Each steel point of a wall gripper needs its own link that gives way when the point catches. There are eight in a craft and 80 a year, set side by side at 2.7 mm pitch. From the 1 mm rod that carries it, the link must slide 3.5 mm outward and swing from -5 to 9 degrees. In use that rod is itself drawn 4.2 mm inward, and later returns; all places here are from it before the draw. The wall lies 5 mm above it. The point is 0.5 mm wire, 6 mm long; its tip belongs 14.6 mm out and 4.4 mm up, leaning back inward at 45 degrees. A spring hooks behind a second rod, 1 mm across and 2.8 mm above the first. It is 6 mm long inside its hooks, has 0.35 N/mm, and should pull 0.45 N at rest. A fixed 1 mm rod, 9.8 mm out and 3.3 mm up, must hold the link down against a pull of 1.25 N, push it inward as it does so, and free the point on the way back. The tip is dragged with up to 2.3 N.

A slot gives both motions on one rod. It is 4.5 mm long for 3.5 mm of slide, and 1.4 mm high. The link is 2.4 mm wide, which leaves 0.3 mm to its neighbour.

The fixed rod lies on a ramp of 27 degrees. Pull-off therefore also drives the toe inward, with about half its force, and the returning toe is pressed down and its point lifted out. A 0.9 mm fin carries the spring's eye. The eye's near wall is 6.8 mm out, so the spring is stretched by 1.3 mm and pulls 0.45 N.

The point is potted 2.6 mm deep in a head at the end. The weakest section is the valley before this head, 1.5 mm high, where the load gives about 15 MPa, well within PA12. I print it in powder on its side, so that slot and ramp come out smooth, and drill the holes for spring and point.

The model, in OpenSCAD:

```openscad
// Toe. A stiff link: its slot rides on the toe rod, the spring hooks into its fin, and the keeper rod lies on its ramp.

$fn = 96;
eps = 0.01;

WALL = 0.8;  // thinnest printed wall
BOND = 0.1;  // play of a bonded hole that is drilled
HOOK_WIRE = 0.5;
HOOK_POINT = 6;
SPINE_DEPTH = 2.6;
ROD_D = 1;
SLOT_W = ROD_D + 0.4;
ANCHOR_H = 2.8;  // the limiter springs' rod; being nearer the wall than the toe rod, it also presses each spine on with 0.09 N
GUIDE_H = 2.2;
KEEPER = [9.8, GUIDE_H + ROD_D + 0.1];  // the fixed rod, out and up from the toe rod; it passes 0.1 over two other 1 mm rods, at GUIDE_H
TOE_W = 2.4;
TOE_H = SLOT_W + 2 * WALL;
TOE_GIVE = 3.5;
TOE_FIN = [6, 8.4, 4, 0.9];  // from, to, top, thickness
TOE_EYE = [7.2, 0.8];  // place, drill
TOE_RAMP = 27;
TOE_VALLEY = 15.2;
TOE_HEAD = 1.15;  // round the spine
SPINE_TIP = [14.6, 4.4];  // 0.6 short of the wall's face before the draw; by its end up to 1.7 past that plane in free air, but 1.3 into a pit, where the fin meets the wall
SPINE_RAKE = 45;

function polar(r, angle, about) = about + r * [cos(angle), sin(angle)];

SPINE_ROOT = polar(HOOK_POINT, -SPINE_RAKE, SPINE_TIP);

fin_from = TOE_FIN[0];
fin_to = TOE_FIN[1];
fin_top = TOE_FIN[2];
fin_t = TOE_FIN[3];
touch = polar(ROD_D / 2, -90 - TOE_RAMP, KEEPER);
half = TOE_H / 2;
mouth = polar(SPINE_DEPTH, 180 - SPINE_RAKE, SPINE_ROOT);
heel = polar(-WALL, 180 - SPINE_RAKE, SPINE_ROOT);
tail = -TOE_GIVE;

// the point of the ramp at x
function ramp(x) = [x, touch[1] - (x - touch[0]) * tan(TOE_RAMP)];

// a side view, x out and y up, made t thick about the middle plane
module upright(t) {
    rotate([90, 0, 0])
        linear_extrude(height = t, center = true)
            children();
}

module slot() {
    reach = (TOE_GIVE + ROD_D - SLOT_W) / 2;
    hull()
        for (x = [-reach, reach])
            translate([x - TOE_GIVE / 2, 0])
                circle(d = SLOT_W);
}

module body() {
    difference() {
        union() {
            polygon([
                [tail, -half],
                [SPINE_ROOT[0], -half],
                polar(TOE_HEAD, 90 - SPINE_RAKE, heel),
                polar(TOE_HEAD, 90 - SPINE_RAKE, mouth),
                polar(TOE_HEAD, -90 - SPINE_RAKE, mouth),
                ramp(TOE_VALLEY),
                ramp(fin_to),
                [fin_to, half],
                [tail, half]
            ]);
            translate([tail, 0])
                circle(half);
        }
        slot();
    }
}

module fin() {
    difference() {
        // rooted eps deep in the body
        polygon([
            [fin_from, half - eps],
            [fin_to + eps, half - eps],
            ramp(fin_to + eps),
            ramp(fin_to),
            [TOE_EYE[0] + 0.5, fin_top],
            [fin_from, fin_top]
        ]);
        translate([TOE_EYE[0], ANCHOR_H])
            circle(d = TOE_EYE[1]);
    }
}

module toe() {
    difference() {
        union() {
            upright(TOE_W) body();
            upright(fin_t) fin();
        }
        translate([SPINE_ROOT[0], 0, SPINE_ROOT[1]])
            rotate([0, SPINE_RAKE - 90, 0])
                cylinder(d = HOOK_WIRE + BOND, h = SPINE_DEPTH + eps);
    }
}

toe();
```
